Needed: the spacer bar that joins the two side walls of a racing drone's camera cage. There are two in each craft, one at the peak and one between the feet, so 4,000 a year.

The walls are 2 mm thick and their inner faces stand 28 mm apart, the width of the camera. An M3 × 6 button screw comes through each wall into the bar's end, on its axis. At the feet the walls end 3 mm from that axis, and the bar must not reach the ground before they do. At the peak there is 3.5 mm.

The worst case is a landing on a stone, which puts 100 N on the middle of the lower bar. It flies in wet grass, and every gram in the nose counts.

Taken as simply supported, the bar sees 100 × 28 / 4 = 700 N mm. A 5 mm waist with a 2.5 mm bore has a section modulus of 11.5 mm³, so the stress is about 61 MPa. Aluminium 6061-T6 bears that with ease, and black anodising protects it from the wet.

It is turned from bar to 28 mm long. The ends are 6 mm in diameter for their first 7 mm, flush with the walls' feet, and give the walls a broad seat. Cones of 2 mm lead down to the waist, which saves about a quarter of a gram.

The core hole runs right through, drilled from both ends, and also saves mass. M3 threads go 7 mm deep at each end. The screw uses 4 mm of that after passing the wall, and a small countersink helps it start.

The model, in CadQuery:

```python
"""Crossbar."""

import cadquery as cq

LEAD_IN, EDGE_BREAK = 0.3, 0.2
M3, M3_PITCH = 3, 0.5
M3_CORE = M3 - M3_PITCH
THREAD_L = 7
CAMERA_W = 28  # standard 28 mm FPV camera: its width is the bar's length
BAR_D, BAR_WAIST_D, BAR_END_L, BAR_CONE_L = 6, 5, 7, 2


def tap_ends(bar):
    """M3 from both ends of a bar that stands on z = 0 and is drilled through."""
    bar = bar.faces(">Z").workplane().hole(M3_CORE)
    for end in (">Z", "<Z"):
        bar = bar.faces(end).workplane().cskHole(M3, M3 + 2 * LEAD_IN, 90, depth=THREAD_L)
    return bar


end = [(BAR_D / 2, 0), (BAR_D / 2, BAR_END_L), (BAR_WAIST_D / 2, BAR_END_L + BAR_CONE_L)]
bar = (
    cq.Workplane("XZ")
    .polyline([(0, 0), *end, *[(r, CAMERA_W - z) for r, z in reversed(end)], (0, CAMERA_W)])
    .close()
    .revolve(360, (0, 0, 0), (0, 1, 0))
    .faces("<Z or >Z")
    .edges()
    .chamfer(EDGE_BREAK)
)

result = tap_ends(bar)
```
